Joins a plastic robot-car wheel to its gearmotor's shaft, and lets the wheel come off with one screw. All distances run outboard along the shaft from the gearbox face.
- Gearbox boss, 12 mm across, ends at 6 mm.
- Shaft 6 mm, 5.5 mm across its flat, ends at 21 mm; the flat covers the last 12 mm.
- Wheel hub: hexagon socket, 12.2 mm across flats, from 21 to 27.5 mm, then a web to 32.5 mm with a 7.2 mm hole, bevelled 0.5 mm at the socket's floor.
- A plastic cap lies on the web, with the same hole. An M4 x 10 screw and 0.8 mm washer bear on it at 41 mm and must not crush it.
- Room: 12 mm radius round the shaft.
- Torque 0.59 N m at stall. At the wheel's middle plane, 30 mm out, 39 N radially, with 15 N sideways at 40 mm radius.
- Quantity: 12,000 a year.

I turn it from 15 mm free-cutting brass bar, since nearly every face is round, and mill only the hexagon. It starts 1.5 mm clear of the boss. The 6 mm bore is reamed 13.7 mm deep and takes the shaft to its end. An 11 mm collar keeps the full diameter, so its 4.5 mm wall has thread enough for an M4 set screw on the flat.

Next come 9 mm of hexagon, 12 mm across flats, bevelled at the tip to find the socket. Its shoulder stops against the web at 27.5 mm. Beyond it a 7 mm spigot centres the wheel and carries the M4 thread. At its root the moment is 15 x 40 + 39 x 2.5 = 700 N mm, or 22 MPa round the drilled hole.

The spigot ends at 40.9 mm, 0.1 mm short of the washer's seat. The screw therefore clamps the plastic first, then meets brass before it can crush the cap.

CAD program (FreeCAD, mm):

```python
"""Coupling. Bore for a 6 mm D shaft; 12 mm hexagon as on model-car wheels; a spigot that centres the wheel and takes its screw. z runs outboard from the coupling's inner end, which lies 7.5 mm out from the gearbox face."""

import math
import FreeCAD as App
import Part
from FreeCAD import Vector

SHAFT_D = 6
HEX_AF, HEX_TIP_D, HEX_END, COUPLING_D, COLLAR_L = 12, 11.5, 20, 15, 11
SPIGOT_D, SPIGOT_ROOT_R = 7, 0.6  # runs through web and cap, and centres them
SPIGOT_SHORT = 0.1  # of the washer's seat on the cap: the washer clamps cap and web, and meets brass before it crushes them
M4_DRILL, SPIGOT_TAPPED, SPIGOT_DRILLED = 3.3, 10.5, 13
BORE_DRILL, BORE_DRILLED, BORE_REAMED, COUPLING_EDGE = 5.8, 14.3, 13.7, 0.5
SET_SCREW_Z = COLLAR_L / 2
WEB_T = 2.5  # from the shoulder to the wheel's middle plane, half of the web
CAP_WELL_Z = 11  # from that plane to the washer's seat on the cap
COUPLING_L = HEX_END + WEB_T + CAP_WELL_Z - SPIGOT_SHORT


def outline(points):
    """A polygon."""
    return Part.Face(Part.makePolygon(points + points[:1]))


def half_section(points):
    """Radius and height, to be revolved about z."""
    return outline([Vector(x, 0, z) for x, z in points])


r, tip, spigot, e = COUPLING_D / 2, HEX_TIP_D / 2, SPIGOT_D / 2, COUPLING_EDGE
origin, axis = Vector(0, 0, 0), Vector(0, 0, 1)

coupling = half_section([(0, 0), (r - e, 0), (r, e), (r, HEX_END - (r - tip)), (tip, HEX_END), (spigot, HEX_END), (spigot, COUPLING_L - e), (spigot - e, COUPLING_L), (0, COUPLING_L)]).revolve(origin, axis, 360)
root = Vector(spigot, 0, HEX_END)
root_edges = [edge for edge in coupling.Edges if all(v.Point.distanceToPoint(root) < 1e-5 for v in edge.Vertexes)]
coupling = coupling.makeFillet(SPIGOT_ROOT_R, root_edges)

hex_r = HEX_AF / 2 / math.cos(math.radians(30))
corners = [Vector(hex_r * math.cos(math.radians(a)), hex_r * math.sin(math.radians(a)), COLLAR_L) for a in range(0, 360, 60)]
hexagon = outline(corners).extrude(Vector(0, 0, HEX_END - COLLAR_L))
around = Part.makeCylinder(COUPLING_D, HEX_END - COLLAR_L, Vector(0, 0, COLLAR_L))
coupling = coupling.cut(around.cut(hexagon))

bore = [(0, 0), (SHAFT_D / 2 + e, 0), (SHAFT_D / 2, e), (SHAFT_D / 2, BORE_REAMED), (BORE_DRILL / 2, BORE_REAMED), (BORE_DRILL / 2, BORE_DRILLED), (0, BORE_DRILLED + BORE_DRILL / 2 * math.tan(math.radians(20)))]
coupling = coupling.cut(half_section(bore).revolve(origin, axis, 360))

tapped, drilled = COUPLING_L - SPIGOT_TAPPED, COUPLING_L - SPIGOT_DRILLED
screw_hole = [(0, COUPLING_L), (2, COUPLING_L), (2, tapped), (M4_DRILL / 2, tapped), (M4_DRILL / 2, drilled), (0, drilled - M4_DRILL / 2 * math.tan(math.radians(31)))]
coupling = coupling.cut(half_section(screw_hole).revolve(origin, axis, 360))

coupling = coupling.cut(Part.makeCylinder(2, COUPLING_D, Vector(0, 0, SET_SCREW_Z), Vector(1, 0, 0)))

result = coupling.removeSplitter()
Part.show(result)
```
